- Keeps rain and wash water out of the seam between a drone's body shell and its lift-off cover.
- Datum: body centre; each outline is one quarter, mirrored both ways.
- Shell rim, wall 2.2 thick: (34, 161), (48, 134.5), (84, 134.5), (85.5, 139), (99, 139), (139, 99), (139, 85.5), (134.5, 84), (134.5, 55), (157, 35.5).
- Cover edge, wall 2.4 thick: (36.5, 161), (49, 139), (104, 139), (139, 104), (139, 52), (157, 36).
- The closed gap is 1 mm.
- Four catches of the cover pass down through the seam at x = ±63: 22 wide, from y = ±137.15 to ±139.
- Only four light snaps hold the cover down, so the seal must be soft. It stays on the shell when the cover comes off.
- 150 needed a year.

Light snaps can't squeeze solid rubber along a seam this long, so I choose closed-cell foam: soft, and it doesn't soak up water. Sheet 1.5 mm thick closes to 1 mm where the walls overlap, a squeeze of one third.

The two walls don't follow the same line, so a cord of even width would miss one of them in places. The seal's outer edge therefore runs 0.6 mm inside the cover's outline, and its inner edge 4.4 mm inside the shell's. In the shell's recesses and across its corners the walls don't overlap, and on the slopes from (34, 161) to (48, 134.5) they hardly do, so there the foam only bridges them as a lip, which a spray test must prove.

At each catch a notch 23 mm wide cuts in to y = 137.4. It leaves 0.5 mm at either side of the catch, with more than 7 mm of foam still inside it, so the ring stays unbroken. Behind the catch it leaves no room, because the cover's wall reaches in only to y = 136.6: a notch with 0.65 mm of room there would end at y = 136.5, stop the foam 0.1 mm short of the cover's edge and leave water a way in. Instead the foam reaches 0.8 mm under the wall and presses on the back of the catch by 0.25 mm, which foam this soft allows. The spray test must take in these four places.

A laser cuts the ring from flat sheet without a die.

CAD program (FreeCAD, mm):

```python
"""Rim seal. In the seam between shell and cover"""

import FreeCAD as App
import Part
from FreeCAD import Vector

BOTH = (1, -1)
SHELL_WALL = 2.2
RIM_SEAL_T = 1.5
COVER_SKIRT = [(36.5, 161), (49, 139), (104, 139), (139, 104), (139, 52), (157, 36)]
WALL_Y = 134.5
SHELL_RIM = [(34, 161), (48, WALL_Y), (84, WALL_Y), (85.5, 139), (99, 139), (139, 99), (139, 85.5), (WALL_Y, 84), (WALL_Y, 55), (157, 35.5)]
CATCH_X = 63
LOOP_Y = COVER_SKIRT[2][1]
LOOP_W = 22
LOOP_T = 1.7


def outline(corners):
    """A face through corners."""
    return Part.Face(Part.makePolygon([*corners, corners[0]]))


def mirrored(half):
    """Corners above the x axis, and their images below it."""
    return [*half, *[(x, -y) for x, y in half[::-1]]]


def fourfold(quarter):
    """Corners of a quarter, from the y axis round to the x axis, and their three images."""
    return mirrored([*[(-x, y) for x, y in quarter[::-1]], *quarter])


def within(quarter, inset):
    """A whole outline from its quarter, with every side moved inward."""
    corners = [Vector(x, y, 0) for x, y in fourfold(quarter)]
    normals = [(b - a).normalize().cross(Vector(0, 0, 1)) for a, b in zip(corners, corners[1:] + corners[:1])]
    return outline([c + (m + n) * (inset / (1 + m.dot(n))) for c, m, n in zip(corners, normals[-1:] + normals, normals)])


seal = within(COVER_SKIRT, 0.6).extrude(Vector(0, 0, RIM_SEAL_T))
seal = seal.cut(within(SHELL_RIM, 2 * SHELL_WALL).extrude(Vector(0, 0, RIM_SEAL_T)))
width, depth = LOOP_W + 1, 2 * LOOP_T - 0.2
for i in BOTH:
    for j in BOTH:
        corner = Vector(i * CATCH_X - width / 2, j * LOOP_Y - depth / 2, 0)
        seal = seal.cut(Part.makeBox(width, depth, RIM_SEAL_T, corner))  # the foam stays under the cover's wall, and presses on the catch's back

result = seal
Part.show(result)
```
